This part carries the alternating flux of a feeder's drive magnet to a flat steel armature. Measure Z from the working face, away from the armature, with X along the armature's longer side and Y along its shorter one.

- Armature: 100 × 55 mm, 0.9 mm away.
- One coil, centred on X = Y = 0, lies between Z = 2.6 and 47.6. Its opening is 32.25 × 51.8 mm; its outside is 59.5 mm in X and 78.2 mm in Y.
- Keep 2 mm free beside the coil for resin.
- A steel mounting plate, 95.25 × 50.8 mm, lies on the back at Z = 63.5 and is welded to it along both 50.8 mm edges.
- Two 9.5 mm bolts at X = ±31.75 may come 3.2 mm through that plate.
- Flux through the coil: 1.94 mWb peak at 60 Hz, continuous.
- Pull toward the armature: up to 2,200 N.
- The working face must finish flat within 0.1 mm.
- 2,000 a year, without a special press tool.

Alternating flux at 60 Hz calls for thin insulated sheets, so the core is a 50.8 mm stack of 0.35 mm M270-35A. The standard EI-125 E shape fits the coil and needs no new press tool.

Its 31.75 mm centre leg leaves 0.25 mm a side in the coil's opening and carries about 1.25 T. The outer legs and the yoke are each 15.9 mm, because each takes half the flux. The windows are 15.9 mm wide and 47.6 mm deep, leaving 2 mm between coil and outer leg.

Two 11 mm reliefs in the back take the bolt tips. They are 3.5 mm deep before the 118° drill point, so the longest bolt stops 0.3 mm short of the relief's shoulder. They remove 7% of the yoke's section, which the steel can spare.

The mounting plate's two weld seams, at X = ±47.6 on the back, cross every sheet. They hold the sheets together and to the plate, and stay off the poles. The three poles are ground together last, which puts them in one plane.

The model, in FreeCAD:

```python
"""Core."""

from math import radians, tan

import FreeCAD as App
import Part
from FreeCAD import Vector

INCH = 25.4
LEG = 1.25 * INCH
WINDOW_W, WINDOW_L = LEG / 2, 1.5 * LEG
CORE_W, CORE_L = 3 * LEG, 2 * LEG
STACK = 2 * INCH
RELIEF_D, RELIEF_DEPTH, DRILL_POINT = 11, 3.5, 118  # room in the yoke for the tips of the bracket's bolts
BOLT_SPAN = 2.5 * INCH


def rise(run, angle):
    return run * tan(radians(angle))


core = Part.makeBox(CORE_W, STACK, CORE_L, Vector(-CORE_W / 2, -STACK / 2, 0))
for side in (-1, 1):
    x = side * (LEG + WINDOW_W) / 2
    core = core.cut(Part.makeBox(WINDOW_W, STACK, WINDOW_L, Vector(x - WINDOW_W / 2, -STACK / 2, 0)))

point_h = rise(RELIEF_D / 2, 90 - DRILL_POINT / 2)
for side in (-1, 1):
    floor = Vector(side * BOLT_SPAN / 2, 0, CORE_L - RELIEF_DEPTH)
    core = core.cut(Part.makeCylinder(RELIEF_D / 2, RELIEF_DEPTH, floor))
    core = core.cut(Part.makeCone(0, RELIEF_D / 2, point_h, floor - Vector(0, 0, point_h)))

result = core
Part.show(result)
```
